- Pressed by hand, it draws a tailstock's spring-loaded centre back by 12 mm.
- Datum: the pivot, a Ø5.97 shoulder screw. Forward is toward the work.
- Centre: axis 28 above the pivot. A notch 7.2 wide is open below, its roof 24 up. Its rear wall starts 2.5 ahead of the pivot and must end 9.5 behind it, against 100 N rising to 148 N.
- Housing: a slot 12 wide, from 11.5 ahead to 13 behind.
- Stop: a pad facing down, 6 above the pivot, 11.5 to 20.5 ahead.
- Above the handle: a round housing, underside 11 up, ending 47 behind.
- Hand force 50 N at most; a careless 200 N must do no harm.
- Reach at most 100 behind the pivot.
- Oil, grit; 300 a year.

Every working face lies in one flat outline, so the lever is laser cut from 11.1 mm plate of 42CrMo4, supplied at 30 HRC. The pivot hole is reamed, and the toe is milled and hardened.

The toe is 7 mm round on a 20 mm arm. It swings 17.5 degrees to each side of upright, so it rises and falls by only 0.9 mm in the notch.

The handle is 85 mm long: 148 × 19.1/80 = 35 N near its end and square to it, before friction. It droops 18 degrees, which leaves about 24 mm for a finger under the housing's end.

The handle is 5 mm deep. At 200 N it sees 200 × 76/46 = 330 MPa beside the hub, under half the steel's yield.

A heel, 16 mm long, is angled so that its top comes level with the pad exactly at full stroke. There the stop takes the hand's excess force, and the toe doesn't.

The part in OpenSCAD (millimetres):

```openscad
// Lever.

$fn = 96;

STROKE = 12;
LEVER_W = 11.1;
LEVER_T = 5;
LEVER_L = 85;
LEVER_DROOP = 18;
LEVER_END_R = 2;
HUB_D = 12;
HUB_FILLET = 3.5;
PIVOT_HOLE = 6;
HEEL_L = 16;
TOE_ARM = 20;
TOE_D = 7;
TOE_NECK = 4.8;
TOE_LEAN = asin(STROKE / 2 / TOE_ARM);
SWING = 2 * TOE_LEAN;
eps = 0.01;

// A bar from the origin to +x, with round corners at its far end
module bar(length, width) {
    hull() {
        square([length / 2, width]);
        for (y = [LEVER_END_R, width - LEVER_END_R])
            translate([length - LEVER_END_R, y]) circle(LEVER_END_R);
    }
}

// A bell crank about the origin: the handle to -x, the toe to +y, the heel to +x.
module lever_outline() {
    // Fillet the inner corners
    offset(r = -HUB_FILLET) offset(delta = HUB_FILLET) {
        rotate(180 + LEVER_DROOP) translate([0, -LEVER_T / 2]) bar(LEVER_L, LEVER_T);
        circle(d = HUB_D);
        rotate(-SWING) bar(HEEL_L, HUB_D / 2);
        rotate(-TOE_LEAN) {
            translate([-TOE_NECK / 2, 0]) square([TOE_NECK, TOE_ARM]);
            translate([0, TOE_ARM]) circle(d = TOE_D);
        }
    }
}

// What rounding takes off the two corners of the handle's end, seen from the side
module end_corners() {
    for (side = [0, 1])
        translate([-LEVER_L, side * LEVER_W]) mirror([0, side])
            difference() {
                translate([-eps, -eps]) square(LEVER_END_R + eps);
                translate([LEVER_END_R, LEVER_END_R]) circle(LEVER_END_R);
            }
}

difference() {
    linear_extrude(LEVER_W) lever_outline();
    translate([0, 0, -eps]) cylinder(d = PIVOT_HOLE, h = LEVER_W + 2 * eps);
    // Round corners on the handle's end
    rotate(LEVER_DROOP) rotate([90, 0, 0])
        linear_extrude(2 * LEVER_T, center = true) end_corners();
}
```
